Needed: 20 a year, to carry a belt conveyor on its floor stand.

The conveyor's side rail stands inside and above the stand's rail, and both run parallel. Datum: the conveyor rail's outer face and the top of the stand's rail (mm).

- Conveyor rail: 30 high, from z = 73.5 to 103.5, with an M6 slot along the middle of its outer face, at z = 88.5.
- Stand rail: its top is 30 wide, from 13 to 43 outward, with an M6 slot along its middle, at 28.
- Nuts slide in both slots, so the place along the conveyor can be set at assembly. Up to 100 is free along the rails.
- Load: 110 N downward at the conveyor's face, the worst share of conveyor and goods.
- Shop floor, with some melt water.

The two slots face different ways, one outward and one up, so an angle joins them directly. I cut it from 3 mm S235 by laser, bend it once with a 3 mm inner radius and zinc-plate it against the melt water.

The upright is 100.5 mm high. It takes one screw at 88.5 and ends 3 mm below the top of the conveyor's rail. The foot is 42 mm deep, so it stays within the stand rail's edge, and has two screws 28 mm out. They sit 32 mm apart along the slot, which keeps the bracket from turning about a single screw.

The load acts 28 mm from the foot's screws: 110 N x 28 mm = 3,080 N mm. There, two 6.6 mm holes leave 46.8 of the 60 mm width. At 3 mm thick that has a modulus of 70 mm³, so the stress is 44 MPa. S235 yields at 235. A rib isn't needed.

The model, in CadQuery:

```python
"""Stand bracket. x looks outward from the middle of the foot: the conveyor rail's outer face lies at x = -21, and the top of the stand's rail at z = 0."""

import cadquery as cq

SIDES = (-1, 1)
CLEAR = {3: 3.4, 4: 4.5, 5: 5.5, 6: 6.6, 8: 9, 10: 11}  # ISO 273, medium

SMALL = 30  # profiles with 8 mm slots
STAND_HALF = 185
STAND_Z = 840
BELT_Z = 965
BELT_THICK = 1.5
ROLLER = (40, 312)
ROLLER_Z = BELT_Z - BELT_THICK - ROLLER[0] / 2
OUTFEED_HALF = 157
BRACKET_BOLT = 16

foot, z = STAND_HALF - OUTFEED_HALF, STAND_Z + SMALL / 2  # from the outfeed's side to the screws; level
thick, radius = 3, 3
size = (foot + 14, 60)
high = ROLLER_Z + 12 - z
bend = radius + thick
out = size[0] / 2

part = (
    cq.Workplane("XZ")
    .moveTo(out, 0)
    .lineTo(bend - out, 0)
    .tangentArcPoint((-out, bend), relative=False)
    .lineTo(-out, high)
    .lineTo(thick - out, high)
    .lineTo(thick - out, bend)
    .tangentArcPoint((bend - out, thick), relative=False)
    .lineTo(out, thick)
    .close()
    .extrude(size[1] / 2, both=True)
)

flange_hole = (
    cq.Workplane("YZ", origin=(-out, 0, 0))
    .center(0, ROLLER_Z - z)
    .circle(CLEAR[6] / 2)
    .extrude(thick)
)
foot_holes = (
    cq.Workplane("XY")
    .pushPoints([(foot / 2 - 7, s * BRACKET_BOLT) for s in SIDES])
    .circle(CLEAR[6] / 2)
    .extrude(thick)
)

result = part.cut(flange_hole).cut(foot_holes)
```
